A waiter robot has a plastic sleeve cap on each shoulder. Inside runs a horizontal shoulder bar, and this part ties the cap to it.
- Datum: the shoulder bar's centre line, 176 mm out from the robot's middle; y rearward.
- Shoulder bar: aluminium, 40 wide in y, with M5 threads in its flat underside at y ±9, 14 deep.
- The cap's floor is 3 thick. Its upper face lies 12 below the shoulder bar, and an M5 screw from underneath holds it at y +44. A slot for the arm tube, open towards the torso, parts the floor within y ±15. The floor needs support on both sides of the shoulder bar.
- Room: the torso ends at 160 from the robot's middle and an arm tube begins at 199. In y there is room for ±56, as the cap's side opening slides over this part.
- Load: a 90 N push or pull by hand on the cap.
- 300 a year, the same piece for left and right.

The gap between shoulder bar and cap floor is 12 mm, so a flat bar 12 thick fills it and both can be screwed tight. That leaves little to make: aluminium 6061 bar, 20 x 12, sawn to 104, then drilled and tapped in a jig. It needs no coating.

It lies across the shoulder bar and reaches 52 to each side, so the cap's floor bears on it in front and behind and can't rock. At 20 wide it stays 6 clear of the torso and 13 clear of the arm tube.

Two 5.5 holes at ±9 take the screws up into the shoulder bar. Their button heads, 9.5 across, reach out to 13.75 and so hang free in the floor's slot. One M5 thread at 44 takes the cap's screw. As that screw is at the rear on both sides, one piece serves either shoulder.

A 90 N pull down on the cap's screw acts 35 from the nearer screw in the shoulder bar, whose hole leaves 14.5 of the width: 90 x 35 / 348 = 9 MPa. The gap sets the thickness, not the load.

CAD program (build123d, mm):

```python
"""Cap bar. Lies across under the shoulder bar; the sleeve cap's floor is screwed up against it.

The origin is on its underside, straight below the shoulder bar's centre line; z points up.
"""

from build123d import *

CLEAR = {3: 3.4, 4: 4.5, 5: 5.5, 6: 6.6, 8: 9}  # clearance holes
SIDES = (1, -1)  # rear, front
CAP_SCREW_Y = 44
CAP_BAR_L = 104
CAP_BAR_W = 20
CAP_BAR_T = 12
CAP_BAR_SCREW_Y = 9


def bores(places, diameter, depth=16):
    """Holes in the open part, each half its depth either side of its place."""
    with Locations(*places):
        Cylinder(diameter / 2, depth, mode=Mode.SUBTRACT)


UP = (Align.CENTER, Align.CENTER, Align.MIN)

with BuildPart() as part:
    Box(CAP_BAR_W, CAP_BAR_L, CAP_BAR_T, align=UP)
    bores([(0, side * CAP_BAR_SCREW_Y) for side in SIDES], CLEAR[5], 2 * CAP_BAR_T)
    bores([(0, CAP_SCREW_Y)], 5, 2 * CAP_BAR_T)

result = part.part
```
